- The outer ring of an outrunner's rotor: it holds the magnets and closes their magnetic circuit.
- Datum: the shoulder of the aluminium rotor disc that the ring butts against, measured toward the arm.
- Disc: spigot of 104.28 js7, solid from 0 to 3 mm, with fingers between the magnets from 3 to 5 mm. The ring must stay on it without screws.
- Magnets: 42, glued in, from 3 to 10 mm, with backs on a 104.14 mm circle. Each sends up to 22 µWb each way round the ring.
- Room: the motor may measure 120 mm across.
- Speed up to 4,320 rpm; open to weather and dust.
- As light as the flux permits.
- Yearly need: 1,500.

The flux sets the section. With a 1.4 mm wall and 10 mm length, 22 µWb / 14 mm² gives 1.6 T, below where low-carbon steel saturates. The 3 mm over the spigot helps: across the magnets' own 7 mm it would be 2.2 T. So the ring is 107 outside and weighs about 36 g.

S355 tube leaves little to cut away. Bore and outside are turned in one chucking, which keeps the thin wall even and the rotor near balance; then it is parted off and faced. Zinc and outside paint keep off rust.

The bore is 104.2 JS7. On the spigot that gives 0.045 to 0.115 mm of interference, backed by retaining compound because aluminium shrinks more than steel in the cold. Even with a rigid spigot the tightest pair stretches the ring to 0.115 / 104.2 × 210,000 = 232 MPa at room temperature, under the steel's 355. The same bore leaves 0.03 a side for the magnets' glue.

A 0.3 chamfer at the disc's end starts the press.

The model, in OpenSCAD:

```openscad
// Rotor ring, about Z. z = 0 is the end toward the arm; the end at z = RING_H butts against the disc's shoulder.

$fn = 360;

MOTOR_D = 107;
LEAD_IN = 0.3;
EDGE_BREAK = 0.2;
RING_BORE = 104.2;
RING_H = 10;

module ring_profile() {
    inside = RING_BORE / 2;
    outside = MOTOR_D / 2;
    c = EDGE_BREAK;
    polygon([
        [inside + c, 0],
        [outside - LEAD_IN, 0],
        [outside, LEAD_IN],
        [outside, RING_H - c],
        [outside - c, RING_H],
        [inside + LEAD_IN, RING_H],
        [inside, RING_H - LEAD_IN],
        [inside, c]
    ]);
}

rotate_extrude()
    ring_profile();
```
